A sprung arm carries each drive wheel of a towing robot. This part is the arm's bearing housing: it joins the arm plate to the bushes that swing on a fixed pin.

Requirements:
- The pin's journal is 20 mm in diameter and 122 mm long between its thrust faces.
- There is a flanged bronze bush at each end, 24 mm outside and 20 mm long, with a 2 mm flange. Each end keeps 0.1 mm of play to the thrust face.
- The arm plate is 12.7 mm thick with a 36.3 mm hole. Its outer face is 24 mm from the inner thrust face.
- The joint to the plate is permanent, and both bushes must be in line afterwards.
- The radial load is 0.7 kN. The tyre runs 280 mm behind the pin and can push sideways with 0.5 kN before it slips. The arm swings by a few degrees, for years, in floor dust.
- 120 a year.

The length follows from the journal: 122 less two flanges and two plays is 117.8 mm. Using nearly all of it sets the bushes far apart, which steadies the wheel. Each bush then sees about 350 N of the radial load. The side push turns the arm with 0.5 kN × 280 mm = 140 N·m, and the bushes, whose middles are 102 mm apart, take that with 1.4 kN each. Both together are at most 1.7 kN on 20 × 20 mm, or 4.3 MPa, which bronze bears at so slow a swing.

It is a round part with a through bore, so I turn it from 38.1 mm bar. S235 welds well to the arm, and the bronze does the running, so nothing harder is needed.

One end is turned down to 36 mm over 21.9 mm. It passes through the plate's hole, and the shoulder stops against the plate's outer face. That fixes the depth without a jig. With the bore finished, the wall is 6 mm at the step and 7 mm elsewhere.

Welding shrinks and bends the bore, so the 24 mm seats are finished only after the boss is in the arm. A bore turned to 24 mm at once would leave nothing to cut by then, so I turn it to 23 mm. After welding it is bored and reamed through to 24 mm in one setting, since a reamer alone follows a bent bore.

Outer edges have 1 mm chamfers. At a sharp mouth of the bore, the radius under a bush's flange would hold it off its seat and could use up the 0.1 mm of play. Both mouths are therefore chamfered to 25.4 mm across. That is a 1.2 mm chamfer on the 23 mm bore, and 0.7 mm of it is left at 24 mm.

The part in OpenSCAD (millimetres):

```openscad
// Arm boss. z = 0 is its inner end, 2.1 mm from the inner thrust face, and z runs outward along the pin.

$fn = 96;

WEB_X = 192;  // inner thrust face, from the robot's middle
ARM_FACE = 216;
BUSH_D = 24;
BORE_STOCK = 1;  // on the diameter, bored and reamed out to BUSH_D after welding
MOUTH_CHAMFER = 0.7;  // what is left of it at the finished bore; it clears the radius under the bush's flange
BUSH_FLANGE = 2;
PIN_JOURNAL = 122;
BOSS_D = 38.1;
BOSS_STEP_D = 36;
END_PLAY = 0.1;  // at each bush; the length of the pin's journal sets it
BOSS_X = WEB_X + END_PLAY + BUSH_FLANGE;
BOSS_L = PIN_JOURNAL - 2 * (END_PLAY + BUSH_FLANGE);

r = BOSS_D / 2;
step = BOSS_STEP_D / 2;
bore = (BUSH_D - BORE_STOCK) / 2;
shoulder = ARM_FACE - BOSS_X;
mouth = BUSH_D / 2 + MOUTH_CHAMFER;
depth = mouth - bore;  // of the chamfer as turned, at 45 degrees

rotate_extrude()
    polygon([
        [bore, depth], [mouth, 0], [step - 1, 0], [step, 1],
        [step, shoulder], [r, shoulder], [r, BOSS_L - 1], [r - 1, BOSS_L],
        [mouth, BOSS_L], [bore, BOSS_L - depth]
    ]);
```
